Please design the soft body of a vacuum cup that lifts smooth, pale panels at up to 120 °C. It must hold 137 N at -0.6 bar; count on 70% of the ideal force. It takes up 4 mm of height error and must not suck in 1 mm sheet.

An aluminium plate carries it: 46 mm diameter, underside at 0, top at +2.5. The plate has a 14 mm bore, four 4.5 mm holes on a 30 mm circle at 45 degrees, and eight 3.5 mm holes on a 35 mm circle, 15 degrees either side of each axis, for your use. Screw heads, 7.6 mm wide, reach -2.2 and are driven from below.

On the plate's top stands a metal disc's 28 mm square seat, with 3 mm corners. The disc's round underside, 44.5 mm across, lies at +4; seal against it. Air leaves through the bore.

Stay above -13 and within 80 mm diameter. Yearly need: 10,000.

Heat and pale panels point to unpigmented silicone, compression moulded round the primed plate and post-cured.

A 60 mm lip gives 0.7 × 0.06 × 2827 = 119 N; 65 mm gives 139 N, so I take 65. The skirt thins from about 3 mm at the root to 0.6 mm at the edge, which can then follow the work. The hollow is 6 mm deep, and eight 1 mm ribs on its roof stop the stroke at 5 mm, support thin sheet and leave air channels.

Above the plate lies a 1.5 mm skin, tied to the roof round the rim and by rubber through the eight small holes. A 29 mm square recess lets the metal seat reach the plate. Outside it, a bead 0.4 mm high and 41 mm across is pressed flat by the disc and encloses the bore and every screw hole.

Pockets of 8.5 mm let the screw heads bear on metal. Hollow, ribs and pockets all open downwards, so a two-part mould is enough.

The part in build123d (millimetres):

```python
"""Cup. Its origin is the middle of the plate's underside; heights are counted from the lip."""

import math
from build123d import *

LIP_D = 65
LIP_T = 0.6  # height of the lip's edge
LIP_LAND = 0.3  # flat under the edge
SKIRT_H = 7.5
SKIRT_BLEND = 2
COLLAR_D = 50.5
COLLAR_DRAFT = 1
SHOULDER_R = 1
CUP_H = 14
ROOF_D = 44  # leaves the skirt 3 thick at its root
ROOF_H = 6  # depth of the hollow
ROOF_BLEND = 3
AIR_D = 17  # air way through the roof; it bares a land round the plate's bore
POCKET_D = 8.5  # round each screw head
EDGE_R = 0.5
RIBS, RIB_W, RIB_H = 8, 2, 1  # they land on the work and leave air channels
RIB_FROM, RIB_TO = 10, 20
BEAD_D, BEAD_W, BEAD_H = 41, 1.2, 0.4  # seal ring round port and screws, squeezed 21% with the skin
SKIN = 1.5  # rubber over the plate's rim and key holes
RECESS_PLAY = 0.5  # a side, round the disc's seat
PLATE_D, PLATE_T = 46, 2.5
KEY_D, KEY_CIRCLE = 3.5, 35  # rubber runs through these holes and rivets the skin to the roof
KEY_SPREAD = 30  # degrees between the two holes beside each flat of the seat
SCREWS = 4
SCREW_CIRCLE, SCREW_START = 30, 45
SEAT_W = 28
SEAT_R = 3
RECESS_W, RECESS_R = SEAT_W + 2 * RECESS_PLAY, SEAT_R + RECESS_PLAY
PLATE_TOP = CUP_H - SKIN
PLATE_Z = PLATE_TOP - PLATE_T


def screw_places():
    return PolarLocations(SCREW_CIRCLE / 2, SCREWS, SCREW_START)


def key_places():
    pair = PolarLocations(KEY_CIRCLE / 2, 2, -KEY_SPREAD / 2, KEY_SPREAD, endpoint=True)
    return Locations([side * place for side in PolarLocations(0, SCREWS) for place in pair])


def corner(sketch, r, z):
    return sketch.vertices().sort_by_distance((r, z, 0))[0]


lip, collar, roof, air = LIP_D / 2, COLLAR_D / 2, ROOF_D / 2, AIR_D / 2
root = collar + (CUP_H - SKIRT_H) * math.tan(math.radians(COLLAR_DRAFT))
floor = Plane.XY.offset(-PLATE_Z)
with BuildPart() as cup:
    # Lip, skirt, collar and back, wrapped round the plate's room
    with BuildSketch(Plane.XZ.shift_origin(floor.origin)) as half:
        Polygon(
            (lip - LIP_LAND, 0), (lip, 0), (lip, LIP_T), (root, SKIRT_H), (collar, CUP_H),
            (air, CUP_H), (air, PLATE_TOP), (PLATE_D / 2, PLATE_TOP),
            (PLATE_D / 2, PLATE_Z), (air, PLATE_Z), (air, ROOF_H), (roof, ROOF_H),
            align=None,
        )
        fillet(corner(half, root, SKIRT_H), SKIRT_BLEND)
        fillet(corner(half, collar, CUP_H), SHOULDER_R)
        fillet(corner(half, roof, ROOF_H), ROOF_BLEND)
        fillet(corner(half, air, ROOF_H), EDGE_R)
        # Seal bead at its free height: the disc presses it flat
        with BuildLine():
            bead = SagittaArc(((BEAD_D - BEAD_W) / 2, CUP_H), ((BEAD_D + BEAD_W) / 2, CUP_H), BEAD_H)
            Line(bead @ 1, bead @ 0)
        make_face()
    revolve(axis=Axis.Z)
    # Recess that bares the plate for the disc's seat
    with BuildSketch(floor.offset(CUP_H)):
        RectangleRounded(RECESS_W, RECESS_W, RECESS_R)
    extrude(amount=-SKIN, mode=Mode.SUBTRACT)
    fillet(cup.edges(Select.LAST).group_by(Axis.Z)[-1], EDGE_R)
    # Ribs
    with BuildSketch(floor.offset(ROOF_H)):
        with PolarLocations((RIB_FROM + RIB_TO) / 2, RIBS, 180 / RIBS):
            SlotOverall(RIB_TO - RIB_FROM, RIB_W)
    extrude(amount=-RIB_H)
    fillet(cup.edges(Select.LAST).group_by(Axis.Z)[0], EDGE_R)
    # Keys through the plate, from the roof to the skin
    with BuildSketch():
        with key_places():
            Circle(KEY_D / 2)
    extrude(amount=PLATE_T)
    # Pockets for the screw heads
    with BuildSketch():
        with screw_places():
            Circle(POCKET_D / 2)
    extrude(amount=ROOF_H - PLATE_Z, mode=Mode.SUBTRACT)

result = cup.part
```
